Design the left-hand busbar of a 600 A panelboard. It takes one phase from the feeder's lug up to seven breaker connectors. Indoors, 40 °C, no fan; 4,000 a year.

Heights are from the tray's bed, y from the cabinet's middle, upward.
- Tray: a bed 40.6 mm wide between insulating walls, down to y = -200. M6 inserts at y = 298, 148, -2 and -152.
- Connectors: seated at height 10 mm, y = 323 down to -127 at 75 mm pitch, each with two M5 screws 20 mm apart across the bar, driven from the front.
- Lug base: a deck at height 14 mm, from y = -240 down, with an M8 insert at y = -277.8.
- Lug: lies flat at height 24 mm, on two M12 bolts at y = -300 and -255.55.

The next phase is 78 mm away, centre to centre, and needs 25.4 mm of air. A fault of 143 kA peak pushes the bars apart with 52 kN per metre.

600 A without a fan, in a bed 40.6 mm wide and 10 mm deep, calls for copper. A 40 x 10 mm bar carries 600 / 400 = 1.5 A/mm², and 600 / 300 = 2.0 beside a pair of M5 holes. Aluminium would need about 640 mm², which the bed can't hold. The next bar stays 38 mm away.

The fault's 52 kN per metre goes into the tray's walls along the bar's side, so the bar needn't span between screws. Four 7 mm holes, 150 mm apart, take the M6 screws that hold it down. They lie between the connector rows, so no section loses both kinds of hole.

Two 38 degree bends of 15 mm inside radius lift the lower end by 14 mm onto the deck. They take 32 mm of the 40 mm free there. The M8 screw between the lug's holes is countersunk, so the lug lies flat.

The M5 holes are tapped through the full 10 mm, since no nut can be reached behind. The bar is bent, drilled in a jig and tinned for its joints.

CAD program (OpenSCAD, mm):

```openscad
// Phase bar A.

$fn = 96;
eps = 0.01;

SIDES = [-1, 1];
M5 = 5;
M8_CLEAR = 9;
POLE = 25;
ROWS = 21;
STACK_Y = 73;
ROW_Y = [for (i = [0 : ROWS - 1]) STACK_Y + POLE * (floor(ROWS / 2) - i)];  // phases A, B, C in turn from the top
BAR_W = 40;
BAR_T = 10;
BAR_END_Y = 343;
BRACE_Y = [for (i = [1 : 6 : ROWS - 1]) ROW_Y[i]];  // over the tray's M6 inserts, at every sixth row
BRACE_HOLE = 7;
JOGGLE_Y = [-209, -227];  // sharp corners of the bar's middle line, at the two bends
JOGGLE = 14;
JOGGLE_R = 15;
NEMA_PITCH = 44.45;  // NEMA two-hole pad
NEMA_HOLE = 14.3;
NEMA_END = 16;
LUG_Y = -300;
ANCHOR_DY = NEMA_PITCH / 2;
ANCHOR_SINK = 18.6;
LINK_SCREW_PITCH = 20;

BAR_TAPS = [for (i = [0 : 3 : ROWS - 1], s = SIDES) [s * LINK_SCREW_PITCH / 2, ROW_Y[i]]];

function arc(centre, r, a0, a1, steps = 16) =
    [for (i = [0 : steps]) let (a = a0 + (a1 - a0) * i / steps) centre + r * [cos(a), sin(a)]];

// Section of the folded bar, drawn in y and z.
module bar_fold() {
    bend = atan2(JOGGLE, JOGGLE_Y[0] - JOGGLE_Y[1]);
    setback = (JOGGLE_R + BAR_T / 2) * tan(bend / 2);
    outer_r = JOGGLE_R + BAR_T;
    c0 = [JOGGLE_Y[0] + setback, outer_r];
    c1 = [JOGGLE_Y[1] - setback, JOGGLE - JOGGLE_R];
    end_y = LUG_Y - NEMA_END;

    polygon(concat(
        [[BAR_END_Y, 0]],
        arc(c0, outer_r, 270, 270 - bend),
        arc(c1, JOGGLE_R, 90 - bend, 90),
        [[end_y, JOGGLE], [end_y, JOGGLE + BAR_T]],
        arc(c1, outer_r, 90, 90 - bend),
        arc(c0, JOGGLE_R, 270 - bend, 270),
        [[BAR_END_Y, BAR_T]]
    ));
}

// Round holes through the sheet whose underside is at height z.
module holes(points, d, z = 0) {
    for (p = points)
        translate([p[0], p[1], z - eps])
            cylinder(d = d, h = BAR_T + 2 * eps);
}

module anchor_sink() {
    depth = (ANCHOR_SINK - M8_CLEAR) / 2;
    translate([0, LUG_Y + ANCHOR_DY, JOGGLE + BAR_T - depth])
        cylinder(r1 = M8_CLEAR / 2, r2 = ANCHOR_SINK / 2 + eps, h = depth + eps);
}

difference() {
    rotate([90, 0, 90])
        linear_extrude(BAR_W, center = true)
            bar_fold();
    holes([[0, LUG_Y], [0, LUG_Y + NEMA_PITCH]], NEMA_HOLE, JOGGLE);  // NEMA two-hole pad
    holes([[0, LUG_Y + ANCHOR_DY]], M8_CLEAR, JOGGLE);
    anchor_sink();
    holes([for (y = BRACE_Y) [0, y]], BRACE_HOLE);
    holes(BAR_TAPS, M5);
}
```
